The yard's earth conductor needs a fixed point on the transformer tank. It ends in an M12 lug, held by an M12 × 16 bolt with a washer 24 mm across and 2.5 mm thick.

The point sits on the tank's upright front wall, which is 4 mm mild steel with hot oil behind it. The wall must not be pierced. Taking the floor's upper face as datum, the bolt's axis is 31 mm up. A horizontal steel bar sticks out 90 mm from the wall, with its underside 119 mm up, and a spanner has to work below it.

The part goes on before the tank is painted. It stands in rain for decades, and the joint must still conduct and come undone. Quantity: 300 a year.

A bolt needs thread depth, and the 4 mm wall can't be drilled, so the thread goes into a boss that is welded to the wall's outside. The wall itself closes the bottom of the hole.

It is turned from stainless steel 304 bar, because contact face and thread must not rust where the paint is missing or worn. It can be welded to the mild steel wall.

The boss is 28 mm across, which gives the 24 mm washer a full seat with 2 mm to spare all round. It stands 20 mm off the wall. The core hole runs right through and M12 is tapped 17 mm deep; the bolt reaches in 13.5 mm at most, so it clamps before it runs out of thread. The thread is tapped after welding, so heat and spatter can't spoil it.

Nothing on the boss itself keeps the tank's paint off its contact face or out of its thread, and a painted face would insulate the lug. So once the thread is tapped, and before the tank is painted, a 28 mm masking disc with a 12 mm hole is stuck on the whole face, and a tapered silicone plug is pushed into the thread. Both come off when the paint is dry, and leave face and thread bare metal.

CAD program (OpenSCAD, mm):

```openscad
// Earth boss. Its contact face is masked and its thread plugged while the tank is painted; both stay bare metal.

$fn = 96;

eps = 0.01;

earth_l = 20;
earth_d = 28;
thread_d = 12;
tap_drill = 10.2;  // M12 x 1.75
tapped = 17;

module ring(outside, bore, height) {
    difference() {
        cylinder(d = outside, h = height);
        translate([0, 0, -eps])
            cylinder(d = bore, h = height + 2 * eps);
    }
}

// Its foot on z = 0, its thread at the top. On the tank it lies level: the foot is on the wall, and z points straight out from it.
module boss(outside, height, d, drill, tapped) {
    difference() {
        ring(outside, drill, height);
        translate([0, 0, height - tapped])
            cylinder(d = d, h = tapped + eps);
    }
}

boss(earth_d, earth_l, thread_d, tap_drill, tapped);
```
